Each robot needs two lids for the sides of its shoulder, 80 a year, to keep paint mist out and purge air at 5 mbar in. Both openings have the same rim, 14 wide: round at radius 100 about the joint axis and square 240 beyond it, with M5 threads at radius 93 every 45° round the end and at x = 120 and 226, y = ±93. Above the gasket, pulleys and their end screws rise 16 on one side, at the axis and 175 from it, and cables rise about 5 on the other; on the pulley side a paint swivel 20 across, with a 1.5 chamfer round its foot and an M10 stud 9 long, stands outside on the axis, pulled by a hose with about 5 N.

One casting serves both sides, so the shop needs one pattern; the stud's thread on the cable side gets a plug.

It is sand cast in A356 with 4 mm walls, except at the square end, where the wall is over 12 thick and the foundry must feed it well. The rim is faced, then seats and holes are cut from outside. The roof is 25 high outside and 21 inside, 5 clear of the pulleys. The M10 thread has to be 10 deep. Under a flat roof its boss would reach down to 14 and hit the end screw at 16. A dome 18 high over the axis lifts the boss, whose thread ends at 32. The seat round the thread is 20 wide, like the swivel: at 18, the swivel's chamfer would catch on its edge and hold the foot 0.25 off the floor.

The sides slope in from a skirt 5 high. The screws' seats are cut down through that slope to 4 mm above the rim. With a rim of 14, like the openings', seven of the nine would leave only 2 mm of wall toward the room, too little for a sand casting that must hold air. So the lid's own rim (cover_rim) is 16 wide, which leaves 4.

Air pushes with only about 32 N on the whole lid. The weak place is the square end, where 186 mm of gasket lies between two screws, so it is watched in the leak test.

CAD program (CadQuery, mm):

```python
"""Shoulder cover."""

import math
import cadquery as cq

SHELL = 4  # cast covers
R, LENGTH = 100, 240
RIM = 14
SKIRT, CROWN = 5, 25
FLAT_R, DOME = 74, 18
COVER_RIM = 16  # wider than the gasket, for a sound wall behind the screws' seats
CORNER = 7
CLEAR, SEAT = 5.5, 10  # screws M5
COVER_SEAT = 4  # under the screws' heads
PORT_Z, PORT_M = CROWN + DOME - 1, 10  # where the shoulder's paint swivel stands
FOOT = 20  # the seat takes the whole foot of the paint swivel


def level(z):
    return cq.Workplane("XY", origin=(0, 0, z))


def polar(r, angle):
    return r * math.cos(math.radians(angle)), r * math.sin(math.radians(angle))


def tongue(x1, r, z=0):
    """A round end about the axis and a square end at x1."""
    c = CORNER
    m = c * (1 - math.sqrt(0.5))
    return (
        level(z)
        .moveTo(0, r)
        .threePointArc((-r, 0), (0, -r))
        .lineTo(x1 - c, -r)
        .threePointArc((x1 - m, -r + m), (x1, -r + c))
        .lineTo(x1, r - c)
        .threePointArc((x1 - m, r - m), (x1 - c, r))
        .close()
        .val()
    )


def cover_skin(inset=0):
    """A bevelled lid with a dome over the axis; with an inset, the room under it."""
    edge, top = (COVER_RIM if inset else 0), CROWN - inset
    slope = (CROWN - SKIRT) / (R - FLAT_R)  # of the flattest bevel
    knee = SKIRT + edge * slope - inset * math.hypot(1, slope)
    flat = FLAT_R - inset / 3
    lid = cq.Solid.makeLoft(
        [
            tongue(LENGTH - edge, R - edge),
            tongue(LENGTH - edge - 0.3, R - edge - 0.3, knee),
            tongue(LENGTH - max(edge, 4) - 1, flat, top),
        ],
        True,
    )
    ball = ((flat - bool(inset)) ** 2 + DOME ** 2) / (2 * DOME)
    dome = (
        cq.Workplane("XY")
        .sphere(ball)
        .rotate((0, 0, 0), (0, 1, 0), 90)
        .translate((0, 0, top + DOME - ball))
        .intersect(level(top).box(2 * R, 2 * R, R, centered=(True, True, False)))
    )
    return cq.Workplane(obj=lid).union(dome)


def rim_screws():
    """The cover's screws, half a rim in from its edge."""
    r = R - RIM / 2
    return [polar(r, angle) for angle in range(90, 271, 45)] + [(x, y) for x in (120, 226) for y in (-r, r)]


boss = cq.Solid.makeCone(PORT_M / 2 + 4, PORT_M / 2 + 5, 9, cq.Vector(0, 0, PORT_Z - 10), cq.Vector(0, 0, 1))

cover = cover_skin().cut(cover_skin(SHELL)).union(cq.Workplane(obj=boss))

cover = (
    cover.copyWorkplane(level(CROWN))
    .pushPoints(rim_screws())
    .cboreHole(CLEAR, SEAT, CROWN - COVER_SEAT, depth=CROWN)
)

cover = (
    cover.copyWorkplane(level(PORT_Z + 2))
    .pushPoints([(0, 0)])
    .cboreHole(PORT_M, FOOT, 2, depth=12)
)

result = cover
```
